The cap closes one end of a guide block and turns four rows of 4.763 mm balls back. x is from the rail's middle, y from the bed, depth from the body's end.

- Balls go from (±11.4, 14.3 and 21.7) to (±19.2, 12.4 and 23.6), at 1 m/s.
- A separate guide forms the inner walls: half-round, 4.4 wide, 17.6 tall, 3.7 deep, at (±15.3, 18), with a 2 mm peg to depth 6. It takes grease at its top.
- Body: M2.5 threads at (±19.8, 18) and (±10.5, 30.5); 4.5 mm seats round the first pair.
- Rail 23 x 22 passes through.
- Retainers: tab 7 x 1.3 topping out at y 25.1; 2 mm pegs at (±9.9, 10.2); all 3 deep. Soles x 13.2 to 20.5, y 6.7 to 8, pass through, with seals beneath.
- Outside: flat seal, 46.4 wide, y 5.5 to 35; M6 x 0.75 grease fitting at (0, 30).
- Table at y 36. 400,000 a year.

Leaning half turns at 400,000 a year call for moulding. Acetal slides well against steel balls, and turning one takes only about 0.1 N.

The passages are 5.1 mm, which gives the ball 0.34 of play. The turns have a 4 mm radius and start 1.5 inside the cap, so they reach 8.05 deep; a 10 mm cap leaves nearly 2 mm behind them. Each scoop that lifts the balls off the rail is notched back to a blunt edge 0.5 thick.

Spigots of 4.4 mm locate the cap on the body. Recesses from the outer face keep the walls even and take the heads of the upper screws on a 4.5 mm floor, beneath the seal.

A grease duct 1.8 wide and 1.5 deep runs in the inner face from the port to both guides, where the body's end closes it. The outside and the rail opening draft 0.6 degrees, so the opening narrows from 0.4 to 0.3 mm clearance. Blind ports in the sides and top can be pierced if needed.

CAD program (build123d, mm):

```python
"""Return cap."""

from math import cos, radians, sin
from build123d import *

RAIL_W, RAIL_H, WAIST_W, WAIST_R, FOOT_H, HEAD_LAND = 23, 22, 15, 1.5, 5.5, 2
HEAD_Y, ROW_X, ROW_RISE, CONTACT_ANGLE = 18, 11.4, 3.7, 45
BALL, GROOVE_R = 4.763, 2.48
PASSAGE = 5.1
TURN_R, TURN_TILT, TURN_LEAD = 4, 14, 1.5  # the turns lean apart and begin inside the cap
TURN_X, TURN_RISE = ROW_X + TURN_R * cos(radians(TURN_TILT)), ROW_RISE + TURN_R * sin(radians(TURN_TILT))
LEG_Y = 8
SCREW_HOLE = 2.7
SEAL_SCREW_X = 19.8
CAP_SCREW_X = 10.5
CAP_SCREW_Y = 30.5
CAP_SCREW_HOLE = 2.9
SPIGOT_SEAT = 4.5
SPIGOT_H = 1.2
LEAD_IN = 0.3
DRAFT = 0.6
PLAY = 0.1
CAP_W, CAP_T, CAP_BOTTOM, CAP_TOP, CAP_CHAMFER = 46.6, 10, 5.5, 35, 0.7
PORT_Y = 30
PORT_THREAD = 6
SIDE_PORT, SIDE_PORT_Y, SIDE_PORT_Z, SIDE_PORT_DEPTH = 3.6, 31.5, 6, 3.5
TOP_PORT, TOP_PORT_Z, TOP_PORT_DEPTH, PORT_DRAFT = 7.5, 4.5, 0.2, 5
RAIL_GAP, SOCKET_DEPTH = 0.3, 7.5
SCOOP, SCOOP_R = [(2.1, 0), (2, 3.5), (1.4, 4.8), (-1.9, 5.8), (-2.1, 0)], 0.8  # the notch, seen along the contact line
PORT_DEPTH, PORT_BORE, DUCT_W, DUCT_DEPTH, DUCT_Y = 7.5, 3, 1.8, 1.5, 27.2  # grease ways
WELL, WELL_X, TOP_WELL_Y, TOP_WELL_DEPTH = 2, 18, 33, 5.5
CAP_FLOOR, RECESS_R, CORE_HOLE, CORE_HOLE_AT = 4.5, 0.8, 2.4, (20.5, 27.4)
RECESS = [(4.7, 24.2), (8, 24.2), (10, 26), (15.4, 27.2), (15.4, 33.3), (4.7, 33.3)]
GUIDE_R = 2.2
GUIDE_L = 17.6
PEG, PEG_TOP, PEG_GRIP = 2, 6, 0.08
RETAINER_T = 2.8
TAB_W = 7
TAB_T = 1.3
RETAINER_TOP = RAIL_H + RAIL_GAP + RETAINER_T
SOLE_OUT = 20.5
SOLE_Y = 6.7
LOWER_PEG_X, LOWER_PEG_Y = 9.9, 10.2
BOTTOM_OUT = 16.5
SIDES = (1, -1)
BELOW, ABOVE = (Align.CENTER, Align.CENTER, Align.MAX), (Align.CENTER, Align.CENTER, Align.MIN)
SEAL_SCREWS = [(s * SEAL_SCREW_X, HEAD_Y) for s in SIDES]
CAP_SCREWS = [(s * CAP_SCREW_X, CAP_SCREW_Y) for s in SIDES]
TURNS = [Location((s * TURN_X, HEAD_Y + up * TURN_RISE, TURN_LEAD), (0, 0, s * up * TURN_TILT)) for s in SIDES for up in SIDES]
GUIDES = [(s * TURN_X, HEAD_Y) for s in SIDES]
BLIND_PORTS = {"+X": (Location((CAP_W / 2, SIDE_PORT_Y, SIDE_PORT_Z), (0, 90, 0)), SIDE_PORT, SIDE_PORT_DEPTH),
               "-X": (Location((-CAP_W / 2, SIDE_PORT_Y, SIDE_PORT_Z), (0, -90, 0)), SIDE_PORT, SIDE_PORT_DEPTH),
               "+Y": (Location((0, CAP_TOP, TOP_PORT_Z), (-90, 0, 0)), TOP_PORT, TOP_PORT_DEPTH)}


def both_halves(half):
    """The corners of a section that is symmetric about x = 0, from those on its right, going up."""
    return half + [(-x, y) for x, y in reversed(half)]


def groove_centres(way):
    """Each arc touches its balls on the contact line: way is 1 for the rail, -1 for the body."""
    off = way * (GROOVE_R - BALL / 2)
    x, rise = ROW_X + off * cos(radians(CONTACT_ANGLE)), ROW_RISE + off * sin(radians(CONTACT_ANGLE))
    return [(s * x, HEAD_Y + up * rise) for s in SIDES for up in SIDES]


def rail_outline(grow=0, stock=0):
    """The rail without its grooves: grown all round, or with stock on its foot, sides and top."""
    side, waist, foot = RAIL_W / 2 + stock, WAIST_W / 2, FOOT_H - stock
    low, high, top = HEAD_Y - HEAD_LAND / 2 + stock, HEAD_Y + HEAD_LAND / 2 - stock, RAIL_H + stock
    with BuildSketch() as outline:
        Polygon(both_halves([(side, -stock), (side, foot), (waist, foot + side - waist), (waist, low - side + waist),
                             (side, low), (side, high), (side - top + high, top)]), align=None)
        if grow:
            offset(amount=grow, kind=Kind.INTERSECTION)
    return outline.sketch


def rail_section(grow=0, stock=0):
    with BuildSketch() as section:
        add(rail_outline(grow, stock))
        fillet(section.vertices().group_by(lambda v: abs(v.X))[0], WAIST_R - grow)
        with Locations(groove_centres(1)):
            Circle(GROOVE_R - grow - stock, mode=Mode.SUBTRACT)
    return section.sketch


def end_outline(width, corner, inset=0):
    """The outside of a cap, a seal or its plate."""
    with BuildSketch() as outline:
        with Locations((0, (CAP_TOP + CAP_BOTTOM) / 2)):
            Rectangle(width - 2 * inset, CAP_TOP - CAP_BOTTOM - 2 * inset)
        chamfer(outline.vertices(), corner)
    return outline.sketch


def guide_blank(play=0):
    """A half-round bar on a flat back: the return guide before its grooves, and its seat."""
    r = GUIDE_R + play
    with BuildPart() as blank:
        with BuildSketch(Plane.XZ):
            with Locations((0, TURN_LEAD)):
                Circle(r)
            Rectangle(2 * r, 2 * TURN_LEAD)
        extrude(amount=GUIDE_L, both=True)
        with BuildSketch():
            Rectangle(4 * r, GUIDE_L + 2 * play)
        extrude(amount=PEG_TOP, taper=DRAFT, mode=Mode.INTERSECT)
    return blank.part


def turn_room(mouth):
    """A mouth on the cap's inner face, carried in and round half a turn."""
    with BuildPart() as room:
        extrude(mouth, -TURN_LEAD)
        with BuildSketch():
            add(mouth)
            split(bisect_by=Plane.YZ)
        revolve(axis=Axis((0, 0, 0), (0, -1, 0)), revolution_arc=180)
    return room.part


def scoop_notches():
    """Each scoop is cut back to an edge 0.5 thick; the solid walls beside the notch lift the ball before it gets there."""
    across, up = cos(radians(CONTACT_ANGLE)), sin(radians(CONTACT_ANGLE))
    with BuildPart() as notches:
        with BuildSketch(Plane((ROW_X, HEAD_Y + ROW_RISE), x_dir=(-up, across), z_dir=(across, up))) as notch:
            Polygon(SCOOP, align=None)
            fillet(notch.vertices().sort_by(Axis.Y)[2:], SCOOP_R)
        extrude(amount=-PASSAGE / 2)
        mirror(about=Plane.ZX.offset(HEAD_Y))
        mirror(about=Plane.YZ)
    return notches.part


def cap_hollows():
    """All that is sunk into the cap's inner face."""
    with BuildSketch() as mouth:
        SlotCenterToCenter(2 * TURN_R, PASSAGE)
    with BuildPart() as hollows:
        # The outer walls of the four turns, the guides' seats and the scoops
        with Locations(TURNS):
            add(turn_room(mouth.sketch))
        with Locations(GUIDES):
            add(guide_blank(PLAY))
            Cylinder((PEG - PEG_GRIP) / 2, SOCKET_DEPTH, align=ABOVE)
        add(scoop_notches())
        # Grease duct: down from the port, below the screws to both guides, and up to the side wells
        with BuildSketch():
            with BuildLine():
                Polyline((0, DUCT_Y), (TURN_X, DUCT_Y), (TURN_X, PORT_Y), (WELL_X, PORT_Y))
                offset(amount=DUCT_W / 2)
            make_face()
            mirror(about=Plane.YZ)
            SlotCenterPoint((0, PORT_Y), (0, DUCT_Y), DUCT_W)
        extrude(amount=DUCT_DEPTH)
        # Wells behind the spare ports, and the upper retainer's socket with its lead-in
        with BuildSketch():
            SlotCenterPoint((0, (PORT_Y + TOP_WELL_Y) / 2), (0, TOP_WELL_Y), DUCT_W - 2 * PLAY)
        extrude(amount=TOP_WELL_DEPTH, taper=DRAFT)
        with BuildSketch():
            with Locations([(s * WELL_X, (PORT_Y + SIDE_PORT_Y) / 2) for s in SIDES]):
                SlotCenterToCenter(SIDE_PORT_Y - PORT_Y, WELL, rotation=90)
            with Locations((0, RETAINER_TOP - TAB_T / 2)):
                Rectangle(TAB_W + 2 * PLAY, TAB_T + 2 * PLAY)
        extrude(amount=SOCKET_DEPTH, taper=DRAFT)
        with BuildSketch(), Locations((0, RETAINER_TOP - TAB_T / 2)):
            Rectangle(TAB_W + 2 * (PLAY + LEAD_IN), TAB_T + 2 * (PLAY + LEAD_IN))
        extrude(amount=2 * LEAD_IN, taper=45)
        # The lower retainers' peg holes, and slots that close in on their soles and on the bottom seals
        with Locations([(s * LOWER_PEG_X, LOWER_PEG_Y) for s in SIDES]):
            Cylinder((PEG + PLAY) / 2, SOCKET_DEPTH, align=ABOVE)
        with BuildSketch():
            with Locations((0, (SOLE_Y + LEG_Y) / 2)):
                Rectangle(2 * SOLE_OUT + 3 * PLAY, LEG_Y - SOLE_Y + 3 * PLAY)
            with Locations((0, CAP_BOTTOM)):
                Rectangle(2 * (BOTTOM_OUT + PLAY), 2 * (SOLE_Y - CAP_BOTTOM))
        extrude(amount=CAP_T, taper=DRAFT)
    return hollows.part


def blind_port(place, d, depth):
    """A spare grease port in a side or the top of the cap; it is pierced only when it is used."""
    with BuildPart() as port:
        with BuildSketch(Plane(place)):
            Circle(d / 2)
        extrude(amount=-depth, taper=PORT_DRAFT)
    return port.part


with BuildPart() as cap:
    extrude(end_outline(CAP_W, CAP_CHAMFER), CAP_T, taper=DRAFT)
    with BuildSketch(Plane.XY.offset(CAP_T)):  # the draft closes the room round the rail to its gap at the inner face
        add(rail_section(RAIL_GAP + PLAY))
    extrude(amount=-CAP_T, taper=DRAFT, mode=Mode.SUBTRACT)
    add(cap_hollows(), mode=Mode.SUBTRACT)
    with Locations(SEAL_SCREWS):
        Cylinder((SPIGOT_SEAT - PLAY) / 2, SPIGOT_H, align=BELOW)
    chamfer(cap.edges().group_by(Axis.Z)[0], LEAD_IN)
    # Recesses behind the seal keep the walls even and take the heads of the cap screws
    with BuildSketch(Plane.XY.offset(CAP_T)) as recesses:
        Polygon(RECESS, align=None)
        fillet(recesses.vertices(), RECESS_R)
        with Locations(CORE_HOLE_AT):
            Circle(CORE_HOLE / 2)
        mirror(about=Plane.YZ)
    extrude(amount=CAP_FLOOR - CAP_T, taper=DRAFT, mode=Mode.SUBTRACT)
    with BuildSketch(Plane.XY.offset(CAP_T)):
        with Locations(SEAL_SCREWS):
            Circle(SCREW_HOLE / 2 + PLAY)
        with Locations(CAP_SCREWS):
            Circle(CAP_SCREW_HOLE / 2 + PLAY)
    extrude(amount=-CAP_T - SPIGOT_H, taper=DRAFT, mode=Mode.SUBTRACT)
    with Locations((0, PORT_Y, CAP_T)):
        CounterBoreHole(PORT_BORE / 2, PORT_THREAD / 2, PORT_DEPTH)
    add([blind_port(*port) for port in BLIND_PORTS.values()], mode=Mode.SUBTRACT)

result = cap.part
```
